A rail cart's wheel runs in a welded steel box, 194 mm long outside, whose two side plates stand 130 mm apart and whose top plate lies 166 mm above the lower edge; the part wanted closes one end of it and carries a bracket with two guide rollers. With the middle of the lower edge as datum, the bracket is 8 mm thick, fits outside with four M10 x 20 bolts 55 mm to either side at heights of 68 and 118 mm, and passes on a sideways push of about 1 kN that acts 25 mm below the datum, while a thin floor is held from below by one M4 screw in the middle. The wheel, 160 mm in diameter, turns at the middle of the box, and 240 ends are needed a year.

Once the box is shut, nobody can hold a nut inside it, so the end plate itself must be the nut. I laser-cut it from S235, 130 x 166 x 10 mm, and tap four M10 holes through it. The bolts reach 20 - 8 = 12 mm, so they use the full thickness, one diameter.

The push acts 118 mm below the middle of the pattern. Its 118 N m, shared by four bolts 60 mm from that middle, gives 0.5 kN each, plus a quarter of the push: under 0.8 kN per M10 bolt.

The box's end lies 97 mm from the wheel's centre. With 10 mm of plate, 7 mm stay free of the tread. The same thickness leaves room for an M4 thread, 10 mm deep, in the lower edge.

The model, in build123d:

```python
"""Box end."""

from build123d import *

BOX_W = 150
BOX_T = 10
BOX_BOTTOM = 85
BOX_TOP = 266
TOP_T = 15
BOX_UNDER = BOX_TOP - TOP_T
BOX_H = BOX_UNDER - BOX_BOTTOM
FLOOR_TAP = 10
BOLT_X = 55
BOLT_ZS = (153, 203)
UP = (Align.CENTER, Align.CENTER, Align.MIN)
FROM_BASE = (Align.CENTER, Align.MIN)
END_HOLES = [(side * BOLT_X, z - BOX_BOTTOM) for side in (-1, 1) for z in BOLT_ZS]


def holes(points, d):
    """Round holes in the sketch that is being drawn."""
    with Locations(*points):
        Circle(d / 2, mode=Mode.SUBTRACT)


with BuildPart() as end:
    with BuildSketch():
        Rectangle(BOX_W - 2 * BOX_T, BOX_H, align=FROM_BASE)
        holes(END_HOLES, 10)
    extrude(amount=BOX_T)
    with Locations(Location((0, 0, BOX_T / 2), (-90, 0, 0))):
        Cylinder(2, FLOOR_TAP, align=UP, mode=Mode.SUBTRACT)  # M4 for the floor
        Cylinder(1.65, FLOOR_TAP + 2, align=UP, mode=Mode.SUBTRACT)

result = end.part
```
